Gripper fingers are set by hand along a slotted rail and then clamped. This part takes the clamping screws under the rail.

- Screws: two M5, 16 mm apart along the slot, coming from above. Their tips end 6 mm below the clamping face.
- Slot: 5.5 mm wide.
- Space below the clamping face: 8 mm high. At the inner end of the travel the part enters a pocket 10.4 mm wide with 3.2 mm corner radii, whose end is 13.5 mm from the midpoint between the screws. Elsewhere the space is 32 mm wide.
- Load: 275 N of grip, up to 94 mm above the rail. The finger's foot is 36 mm long and rests on the rail; at the outer end of the travel its outer 3 mm hang over the end of the rail's flat top.
- Coolant is present.
- 1,200 a year.

Loose nuts would spin where the space is 32 mm wide. One bar with both threads cannot turn, and it slides along with the finger.

The grip tips the finger's foot outward with 275 × 94 = 25,900 N·mm. The worst place is the outer end of the travel, where the foot tips about the end of the rail's flat top. The screws stand 23 and 7 mm from there, so the farther one takes 25,900 × 23 / (23² + 7²) = 1,030 N. I tighten each to about 4 kN. A bar 5 mm thick gives some 59 mm² of thread in shear, or 68 MPa, which S235 carries. The screw tips stand out by 1 mm.

The bar is 26 × 10 mm with 3 mm corners, so it enters the pocket with 0.2 mm at each side and 0.5 mm at the end. It is laser-cut, tapped, and zinc plated against coolant.

The model, in CadQuery:

```python
"""Carrier nut."""

import cadquery as cq

FINGER_PITCH = 16
FINGER_SCREWS = [(side * FINGER_PITCH / 2, 0) for side in (-1, 1)]
CARRIER_NUT = (26, 10, 5)

length, width, t = CARRIER_NUT
bar = (
    cq.Workplane("XY")
    .box(length, width, t, centered=(True, True, False))
    .edges("|Z")
    .fillet(3)
    .cut(cq.Workplane("XY").pushPoints(FINGER_SCREWS).circle(5 / 2).extrude(t))
)

result = bar
```
